Behind the dark window of a robot vacuum's bumper, small boards look out for obstacles with an infrared emitter and a receiver. This part carries one board on the window and keeps the emitter's light, reflected by the window, out of the receiver.

Datum: the middle of the board's front face; x sideways, y up.
- Board: 32 × 11 × 1 mm, with one 2.4 mm hole at the datum. Emitter and receiver sit at x = ±5.2 and look forward.
- Window: its inner face is a cylinder of 157 mm radius about a nearly upright axis, 6.2 mm in front of the board at x = 0.
- A key on the window, 4 mm wide and 0.8 mm high, runs down from above to y = 2.2. It sets the part's place.
- Load: the board's few grams, in bumps.
- Indoors, dusty.
- 900,000 a year, six per robot.

Stray light is the problem, so each diode gets its own tube that ends on the window itself. The front face is cut to the window's 157 mm curve; a flat one would touch at its ends and leave a gap of 0.2 mm in the middle, where light could pass from one tube to the other.

Black ABS blocks the light, glues well to the window and moulds cheaply at 900,000 a year. The body is an oblong of 17.2 by 6.8 mm at the board. Its two bores are 4.3 mm there and widen slightly toward the window, so that they draw. At least 1.1 mm of wall stays round them.

Between the tubes is 6 mm of solid plastic, which takes a 1.75 mm pilot for one 2.2 mm thread-forming screw through the board. A slot 4.1 mm wide and 0.9 mm deep in the top of the front face fits over the window's key, which stops the holder sideways and upward. The slot is open at the top, so nothing stops the holder from sitting too low, and 1.2 mm down it is clear of the key and can turn: it must be pushed up against the key's end while it is glued.

The model, in CadQuery:

```python
"""Sensor holder. Two black tubes that end on the window, so that the receiver sees none of the emitter's light on it."""

import cadquery as cq

WALL = 2.4
DRAFT = 0.6
SMALL_PILOT = 1.75
BODY_R, SHOULDER_R = 160, 159
RIM_Z = 20
SHOULDER_Z = 76
SENSOR_Z = 53.5
SENSOR_DEPTH = 6.2
SENSOR_EYE_X = 5.2
SENSOR_KEY = (4, 0.8, 2.2)


def skin(z):
    """Radius of the side wall at a height."""
    return BODY_R - (z - RIM_Z) * (BODY_R - SHOULDER_R) / (SHOULDER_Z - RIM_Z)


WINDOW_INSIDE_R = skin(SENSOR_Z) - WALL

# a sensor at the nose: z points inward from its board's front face, y up along the axis of the body
inside_wall = (
    cq.Workplane("XY", origin=(0, -SENSOR_Z, WINDOW_INSIDE_R - SENSOR_DEPTH))
    .polyline([(0, RIM_Z), (skin(RIM_Z) - WALL, RIM_Z), (SHOULDER_R - WALL, SHOULDER_Z), (0, SHOULDER_Z)])
    .close()
    .revolve(360, (0, 0, 0), (0, 1, 0))
)

width, height, foot = SENSOR_KEY
length = SENSOR_DEPTH + 1

eyes = (
    cq.Workplane("XY")
    .pushPoints([(SENSOR_EYE_X, 0), (-SENSOR_EYE_X, 0)])
    .circle(2.15)
    .extrude(-length, taper=-DRAFT)
)

key = cq.Workplane("XY", origin=(0, foot - 0.05, -length)).box(
    width + 0.1, 5 - (foot - 0.05), height + 0.1 + 1, centered=(True, False, False)
)

# A hole with a lead-in; it goes right through to the window.
pilot = (
    cq.Workplane("XZ")
    .polyline([
        (0, 0),
        (SMALL_PILOT / 2 + 0.3, 0),
        (SMALL_PILOT / 2, -0.4),
        (SMALL_PILOT / 2, -length),
        (0, -length),
    ])
    .close()
    .revolve(360, (0, 0, 0), (0, 1, 0))
)

result = (
    cq.Workplane("XY")
    .slot2D(2 * SENSOR_EYE_X + 2 * 3.4, 2 * 3.4)
    .extrude(-length, taper=DRAFT)
    .intersect(inside_wall)
    .cut(eyes)
    .cut(key)
    .cut(pilot)
)
```
